Body of an outdoor wall charger for cars (240 V, 40 A). Datum: back face, at the metal plate's middle; x right, y up, depth forward.

- Back: a metal plate fixed to the wall, 172 x 278 mm plus ears, with a 148 x 248 mm circuit board that passes inside. M4 screws at x ±90, y 0, ±49.5, ±99 and at x 0, ±50, y ±143.5.
- Front: removable cover, drawn to this part's rim at depth 60 mm. M4 screws seated at depth 55 mm: (±25, 145), (±84, 124), (±84, 25), (±84, -74), (±70, -165), (0, -172).
- Seals: 3 mm silicone cord.
- Below: M32 glands at x ±28.5, depth 29 mm. At y -168, saddles with screws 34 mm apart clamp the 19 mm cables.
- 200 N forward on a cable, 100 mm below the case.
- IP54, -30 to 50 °C, knocks.
- Within 420 x 240 mm; 20,000 a year.

The body ties a metal back, a cover and two cables together and keeps rain out.

It is injection moulded in PC-ABS, which takes knocks, in a flame-retardant grade because it encloses mains. Walls are 3 mm and the sides lean 1.5° for release. The 32.4 mm gland holes lie across the draw, so they need slides.

A 156 x 262 mm window passes the board with about 4 mm to spare at each side. The groove round it is 2.25 mm deep, so the cord is squeezed 25% once the plate meets the back face, however hard the screws are driven.

If the lower three plate screws take the tug alone, they carry 200 x (301 + 143.5) / 287 = 310 N, about 100 N each. Brass inserts melted into 5 mm holes hold them. Ribs tie the tall, hollow cover bosses to the nearest wall. Cradles seat the cables, and gussets brace the saddle bosses along them.

The part in CadQuery (millimetres):

```python
"""Housing. Its back face is z = 0, and depth runs toward -z.

BACK_Z, GLAND_Z, CABLE_Z and SADDLE_Z are measured backward from a plane 72 mm in front of the back face.
"""

import cadquery as cq
from math import atan2, degrees, radians, tan

CABLE_D = 19
BACK_Z, DEPTH, WALL, DRAFT = 72, 60, 3, 1.5
FLARE = DEPTH * tan(radians(DRAFT))
CROWN, SHOULDER, CORNER, WAIST, HIP, FOOT = (0, 160), (66, 158), (99, 141), (100.5, 40), (89.5, -176), (54, -200)
PLAN_RADII = {SHOULDER: 50, CORNER: 8, HIP: 22, FOOT: 25}
WINDOW = (156, 262, 6)  # width, length, corner radius
SQUEEZED = 2.25
GROOVE_W = 4
SEAL_LAND = 4.5
EAR_X, EAR_Y, EAR_PITCH, END_PITCH = 90, 143.5, 49.5, 50
SINK_SCREWS = [(s * EAR_X, k * EAR_PITCH) for s in (-1, 1) for k in range(-2, 3)] + [(k * END_PITCH, s * EAR_Y) for s in (-1, 1) for k in (-1, 0, 1)]
COVER_SCREWS = [(s * x, y) for s in (-1, 1) for x, y in ((25, 145), (84, 124), (84, 25), (84, -74), (70, -165))] + [(0, -172)]
BOSS_H = 55
INSERT_D = 5
GLAND_X = 28.5
GLAND_Z = 43
GLAND_THREAD = 32
GLAND_Y = FOOT[1] - (BACK_Z - GLAND_Z) * tan(radians(DRAFT))
SADDLE_Y = -168
SADDLE_PITCH = 34
SADDLE_H = 12.8
BITE = 1.5  # what the clamps take off the cable's diameter
CABLE_Z = GLAND_Z - (SADDLE_Y - GLAND_Y) * tan(radians(DRAFT))
SADDLE_Z = CABLE_Z + SADDLE_H - CABLE_D / 2 + BITE
SADDLE_SCREWS = [(s * GLAND_X + k * SADDLE_PITCH / 2, SADDLE_Y) for s in (-1, 1) for k in (-1, 1)]


def post(d, z0, z1, draft=1.0):
    """A round boss or core pin, d across at z0, that narrows toward z1."""
    h = abs(z1 - z0)
    cone = cq.Solid.makeCone(d / 2, d / 2 - h * tan(radians(draft)), h, cq.Vector(0, 0, z0), cq.Vector(0, 0, z1 - z0))
    return cq.Workplane(obj=cone)


def drafted(sketch, z0, z1, draft=1.0):
    """The sketch at z0, drawn to z1 with draft."""
    return sketch.extrude(z1 - z0, taper=draft).translate((0, 0, z0))


def spread(points, part):
    """A copy of the part at each of the points."""
    shape = part.val()
    return cq.Workplane().pushPoints(points).eachpoint(lambda loc: shape.moved(loc))


def oblong(w, l, r, grow=0.0):
    return cq.Workplane().rect(w - 2 * r, l - 2 * r).offset2D(r + grow)


def plan(grow):
    """The housing's outline at its back."""
    left = lambda p: (-p[0], p[1])
    outline = (
        cq.Workplane()
        .moveTo(*left(HIP))
        .lineTo(*left(FOOT))
        .lineTo(*FOOT)
        .lineTo(*HIP)
        .threePointArc(WAIST, CORNER)
        .lineTo(*SHOULDER)
        .threePointArc(CROWN, left(SHOULDER))
        .lineTo(*left(CORNER))
        .threePointArc(left(WAIST), left(HIP))
        .wire()
    )
    face = cq.Face.makeFromWires(outline.val())
    for (x, y), radius in PLAN_RADII.items():
        face = face.fillet2D(radius, [v for v in face.Vertices() if abs(abs(v.X) - x) + abs(v.Y - y) < 0.01])
    return cq.Workplane().add(face.outerWire()).toPending().offset2D(grow)


def tub(inset):
    """The housing's body, less inset on sides and back."""
    rim = drafted(plan(FLARE - inset), -DEPTH, -inset, DRAFT).edges(">Z")
    return rim.chamfer(1) if inset else rim.fillet(3)


seat = SADDLE_Z - BACK_Z

# the room inside, less the ribs that tie the cover's bosses to the nearest wall
rib = drafted(cq.Workplane().moveTo(15, 0).slot2D(30, 2.2), -2, 4 - BOSS_H, 0.5)
rib_places = [
    cq.Location(cq.Vector(x, y, 0), cq.Vector(0, 0, 1), degrees(atan2(0, x) if abs(x) > FOOT[0] else atan2(y, 0)))
    for x, y in COVER_SCREWS
]
room = tub(WALL).cut(spread(rib_places, rib))

housing = (
    tub(0)
    .cut(room)
    .union(spread(COVER_SCREWS, post(11, -2.5, -BOSS_H, 0.5)))
    .cut(spread(COVER_SCREWS, post(INSERT_D, -BOSS_H, -WALL, 0.5)))
)

housing = housing.union(drafted(oblong(*WINDOW, 2 * SEAL_LAND), -1, -WALL - SQUEEZED, 3))  # frame under the gasket groove
housing = housing.union(spread(SINK_SCREWS, post(9.5, -2, -11)))

housing = housing.union(spread(SADDLE_SCREWS, post(8, -2, seat)))
gusset = drafted(cq.Workplane().moveTo(0, 5).slot2D(16, 2, 90), -2, seat, 0.5)
housing = housing.union(spread(SADDLE_SCREWS, gusset))  # gussets against the cable's pull

# cable cradles
cradle = drafted(cq.Workplane().slot2D(SADDLE_PITCH - 2, 2.4), -2, seat, 0.5)
cable = cq.Workplane("XZ").circle(CABLE_D / 2).extrude(2, both=True)
housing = housing.union(spread([(s * GLAND_X, SADDLE_Y) for s in (-1, 1)], cradle))
housing = housing.cut(spread([(s * GLAND_X, SADDLE_Y, CABLE_Z - BACK_Z) for s in (-1, 1)], cable))

housing = housing.cut(drafted(oblong(*WINDOW), -6, 1))
groove = (
    oblong(*WINDOW, SEAL_LAND + GROOVE_W / 2)
    .extrude(-SQUEEZED)
    .cut(oblong(*WINDOW, SEAL_LAND - GROOVE_W / 2).extrude(-SQUEEZED))
)
housing = housing.cut(groove)

housing = housing.cut(spread(SINK_SCREWS, post(INSERT_D, 0, -8.5, 0.5)))
housing = housing.cut(spread(SADDLE_SCREWS, post(3, seat, -WALL, 0.5)))

gland = cq.Workplane("XZ").circle(GLAND_THREAD / 2 + 0.2).extrude(5, both=True)
housing = housing.cut(spread([(s * GLAND_X, GLAND_Y, GLAND_Z - BACK_Z) for s in (-1, 1)], gland))  # gland holes M32

result = housing
```
